- Closes the side opening of a portable drill's die-cast housing, over 230 V wiring. Two per machine, 4,000 a year.
- Datum: foot of the housing's front guide face; x rearwards, z up, in mm.
- Seat: a flat recess 1.2 deep. Its wall runs 0.4 outside this line: (55, 224), (47, 225.5), (17, 215), (17, 41), (22, 36), (121, 36), (134, 78), then an arc through (93, 165) back to the start, corners rounded 3.
- M4 threads in the seat at (26.5, 45.5), (117.5, 45.5), (52.5, 217.5) and (26.5, 211.5).
- The opposite side of the housing is its mirror image.
- An insulating film, 0.5 thick, is glued to the inner face. It lies within the opening, clear of the seat.
- Meets chips, cutting oil and knocks; comes off for service.

The panel has to take knocks and lie flush, so I use DC01 steel sheet, 1.21 mm thick, which fills the 1.2 mm recess. The outline follows the given line itself. That leaves 0.4 mm all round for paint and cutting tolerance, and the panel still drops in without filing.

The four holes are 4.5 mm for M4 screws, 0.5 mm of play, because the threads are drilled in a casting. They are plain, without countersinks or bends, so the blank has no inside or outside. Turned over, the same piece fits the mirrored side, and one part number covers all 4,000.

Laser cutting suits that number and the curved rear edge, with no press tool to pay for. Paint keeps the oil and damp off the steel.

The model, in FreeCAD:

```python
"""Side panel, drawn flat from the housing's datum: x rearwards, y up the housing (the brief's z), thickness along z."""

import FreeCAD as App
import Part
from FreeCAD import Vector

PANEL_FOOT = [(55, 224), (47, 225.5), (17, 215), (17, 41), (22, 36), (121, 36), (134, 78)]
PANEL_CROWN = (93, 165)
PANEL_T = 1.21
PANEL_SCREWS = [(26.5, 45.5), (117.5, 45.5), (52.5, 217.5), (26.5, 211.5)]


foot = [Vector(x, y, 0) for x, y in PANEL_FOOT]
crown = Part.Arc(foot[-1], Vector(PANEL_CROWN[0], PANEL_CROWN[1], 0), foot[0]).toShape()
outline = Part.Wire(Part.makePolygon(foot).Edges + [crown])
panel = Part.Face(outline).extrude(Vector(0, 0, PANEL_T))

corners = [e for e in panel.Edges if abs(e.tangentAt(e.FirstParameter).z) > 0.99]
panel = panel.makeFillet(3, corners)

for x, y in PANEL_SCREWS:
    panel = panel.cut(Part.makeCylinder(4.5 / 2, PANEL_T + 2, Vector(x, y, -1)))

result = panel
Part.show(result)
```
